Service cover on a gas sampler's base, removed to reach a pump, cable couplings and an injection valve. Cooling air also enters here.

Requirements, from the centre of the opening:
- Cover an opening 180 mm wide and 58 mm high in a flat 1.5 mm wall.
- Four M3 threads are ready in the wall at ±96 mm across and ±23 mm up.
- The flat area round the opening is 210 × 72 mm.
- Air must come in mainly before the injection valve, whose centre is 33 mm to the right, so that its sample loop stays at room temperature.
- The fan that draws the air has a free area of 750 mm²; the inlet should not throttle it.
- Keep out fingers and anything thicker than 4 mm.
- Colour to match the blue anodised wall.
- Dry indoor air; 200 a year.

A flat cover is enough, since the wall round the opening is flat and already threaded. I cut it by laser from 1.5 mm 5052-H32, and it is anodised in one batch with the walls so that the blue matches.

At 204 × 70 mm it overlaps the opening by 12 mm at the ends and 6 mm above and below, and stays inside the flat area. The corners have a 3 mm radius. Four 3.4 mm holes take the M3 screws.

The air inlet is a row of fifteen upright slots centred 33 mm to the right, in front of the injection valve. Each is 3 mm wide and 40 mm long, about 118 mm². Together they give 1,770 mm², more than twice the fan's free area. The 3 mm width keeps out the 4 mm object, and 3 mm bars remain between slots.

The part in build123d (millimetres):

```python
"""Hatch."""

from build123d import *

CLEAR = {2.5: 2.9, 3: 3.4, 4: 4.5, 5: 5.5, 6: 6.3, 8: 8.3, 16: 16.3}  # clearance holes by thread; from M6 on, for panel fittings
WALL_T = 1.5
HATCH_AT = (10, 59)
HATCH = (204, 70)
HATCH_PITCH = (192, 46)
SLOT_W, SLOT_PITCH, SLOT_L, SLOTS = 3, 6, 40, 15  # air inlet in the hatch, which keeps the loop at the room's temperature
INJECTOR_AT = (43, 148)

with BuildPart() as hatch:
    with BuildSketch():
        RectangleRounded(*HATCH, 3)
        with GridLocations(*HATCH_PITCH, 2, 2):
            Circle(CLEAR[3] / 2, mode=Mode.SUBTRACT)
        with Locations((INJECTOR_AT[0] - HATCH_AT[0], 0)), GridLocations(SLOT_PITCH, 0, SLOTS, 1):
            SlotOverall(SLOT_L, SLOT_W, rotation=90, mode=Mode.SUBTRACT)
    extrude(amount=WALL_T)

result = hatch.part
```
